The shaft of a 2 kW servo motor. Stations run rearward from the mounting face.
- Output: 22 h6, tip at -57, key 6 x 6 x 40 starting 2.5 from the tip, M6 x 22 thread. Hubs are up to 45 long.
- Seal for 25 mm, lip near -2.5.
- Bearing 25 x 62 x 17 from 5 to 22, held in front by a 25 x 1.2 circlip; bearing 20 x 47 x 14 from 121 to 135.
- Rotor sheets, bore 30, from 39 to 99, pushed on from the rear end; each has a tongue 4.9 wide reaching in to 13.7 from the axis.
- A 19 mm hole in the end shield behind the rear bearing.
- Encoder hub: taper 1:10, 9.2 at station 147, drawn up by an M4 screw.
- 22 N m peak; 490 N across the shaft at -34.5; 98 N along it.
- 12,000 a year.

I turn it from quenched and tempered C45 bar, then grind the 22 h6 output, the seal track, the journals and the taper between centres so that they run true to each other. The centres are 60 degree countersinks in the mouths of the two end threads. They open to 8 at the M6 and 6 at the M4, which makes each cone 1 mm wide and leaves 1 mm of wall at the taper's small end. At 6.4 and 4.4 across they would be too narrow to grind on, with a cone only 0.2 wide round each thread.

The diameters step up from both ends to a 34 mm collar at 27 to 39, which stops the rotor sheets. Their seat is knurled and 0.05 over size. Its keyway, 5 wide, runs out at the rear, where the 27 mm shoulder lies just below its floor, so the tongues slide straight in. Both keyways face the same way and can be milled in one clamping.

The 22 mm part is 50 long, and then a 24.96 track carries the seal. The bar, at under 25 HRC, would wear under the lip, so the track is induction hardened from -5 to 0 to at least 45 HRC, then plunge ground, which leaves no spiral marks to pump past the lip. The weakest loaded section is at the output key: counting only an 18.5 mm round with the M6 hole in it, 22 N m gives 18 MPa in shear, and 490 N adds about 16 MPa in bending. Behind the rear bearing a 17 mm neck clears the shield.

The model, in CadQuery:

```python
"""Shaft."""

import math
import cadquery as cq

LEAD_IN = 0.5
FRONT_BEARING, FRONT_BEARING_AT = (25, 62, 17), 5  # 6305
REAR_BEARING, REAR_BEARING_AT = (20, 47, 14), 121  # 6204
RETAINER_AT = FRONT_BEARING_AT + FRONT_BEARING[2]
STACK_AT = 39
STACK_L = 60
CORE_BORE = 30
CORE_PRESS = 0.05
CORE_KEYWAY_W = 5
CORE_KEYWAY_R = 13.6
SHAFT_D, SHAFT_OUT, SHAFT_STEP_AT = 22, 57, -7
KEY_W, KEY_L, KEY_FROM_TIP, KEYWAY_DEPTH = 6, 40, 2.5, 3.5
KEY_AT = -SHAFT_OUT + KEY_FROM_TIP + KEY_L / 2
KEYWAY_W = KEY_W - 0.02  # P9
TIP_THREAD, TIP_THREAD_L = 6, 22
JOURNAL_FIT, SEAL_TRACK_D = 0.01, 24.96  # k5 under the bearings, h9 under the seal, where it is induction hardened from -5 to 0 to at least 45 HRC, then plunge ground
CLIP_GROOVE_D = 23.9
CLIP_GROOVE_W = 1.3
FRONT_SHOULDER_D, COLLAR_D, COLLAR_L, REAR_SHOULDER_D, NECK_D = 32, 34, 12, 27, 17
TAPER_AT, TAPER_D, TAPER_L, TAPER = 147, 9.2, 12, 0.1  # encoder taper 1:10
STUB_THREAD, STUB_THREAD_L = 4, 8
CENTRE_RIM = 2  # the 60 degree centres open this much over their threads, for 1 mm of cone to grind on
PITCH = {3: 0.5, 4: 0.7, 5: 0.8, 6: 1.0}


def tan(angle):
    return math.tan(math.radians(angle))


def drill_depth(d, thread_l):
    """Full-diameter depth of the hole under a blind thread."""
    return thread_l + 3 * PITCH[d]


def turned(points):
    """The solid of revolution about Z of a half section (r, z)."""
    return cq.Workplane("XZ").polyline(points).close().revolve(360, (0, 0), (0, 1))


def tapped(d, thread_l):
    """Half section of a blind tapped hole, with its centre, that runs from the origin toward -z."""
    core, floor = (d - PITCH[d]) / 2, drill_depth(d, thread_l)
    return [
        (0, 0),
        ((d + CENTRE_RIM) / 2, 0),
        (d / 2, -CENTRE_RIM / 2 / tan(30)),
        (d / 2, -thread_l),
        (core, -thread_l),
        (core, -floor),
        (0, -floor - core * tan(20)),
    ]


def shaft_lands():
    """The outline (r, z) of each land, from the tip to the encoder's taper."""
    def land(d, start, stop, lead_in=None):
        first = [(d / 2 - LEAD_IN, start), (d / 2, start + LEAD_IN)] if lead_in == "front" else [(d / 2, start)]
        last = [(d / 2, stop - LEAD_IN), (d / 2 - LEAD_IN, stop)] if lead_in == "rear" else [(d / 2, stop)]
        return first + last

    groove, collar, rear_end = FRONT_BEARING_AT - CLIP_GROOVE_W, STACK_AT - COLLAR_L, REAR_BEARING_AT + REAR_BEARING[2]
    return {
        "output": land(SHAFT_D, -SHAFT_OUT, SHAFT_STEP_AT, "front"),
        "seal track": land(SEAL_TRACK_D, SHAFT_STEP_AT, groove, "front"),
        "circlip groove": land(CLIP_GROOVE_D, groove, FRONT_BEARING_AT),
        "front journal": land(FRONT_BEARING[0] + JOURNAL_FIT, FRONT_BEARING_AT, RETAINER_AT),
        "front shoulder": land(FRONT_SHOULDER_D, RETAINER_AT, collar, "front"),
        "collar": land(COLLAR_D, collar, STACK_AT, "front"),
        "core seat": land(CORE_BORE + CORE_PRESS, STACK_AT, STACK_AT + STACK_L, "rear"),
        "rear shoulder": land(REAR_SHOULDER_D, STACK_AT + STACK_L, REAR_BEARING_AT, "rear"),
        "rear journal": land(REAR_BEARING[0] + JOURNAL_FIT, REAR_BEARING_AT, rear_end, "rear"),
        "neck": land(NECK_D, rear_end, TAPER_AT - 1, "rear"),
        "taper": [((TAPER_D + TAPER) / 2, TAPER_AT - 1), ((TAPER_D - TAPER * TAPER_L) / 2, TAPER_AT + TAPER_L)],
    }


end = TAPER_AT + TAPER_L
shaft = turned([(0, -SHAFT_OUT), *(p for land in shaft_lands().values() for p in land), (0, end)])

keyway = (
    cq.Workplane("XZ")
    .workplane(offset=SHAFT_D / 2 - KEYWAY_DEPTH)
    .center(0, KEY_AT)
    .slot2D(KEY_L, KEYWAY_W, 90)
    .extrude(KEY_W)
)
# keyway for the tongues of the rotor's laminations
core_keyway = (
    cq.Workplane("XZ")
    .workplane(offset=CORE_KEYWAY_R)
    .center(0, STACK_AT + STACK_L / 2)
    .slot2D(STACK_L + CORE_KEYWAY_W, CORE_KEYWAY_W, 90)
    .extrude(KEY_W)
)
tip_hole = turned(tapped(TIP_THREAD, TIP_THREAD_L)).rotate((0, 0, 0), (1, 0, 0), 180).translate((0, 0, -SHAFT_OUT))
stub_hole = turned(tapped(STUB_THREAD, STUB_THREAD_L)).translate((0, 0, end))

result = shaft.cut(keyway).cut(core_keyway).cut(tip_hole).cut(stub_hole)
```
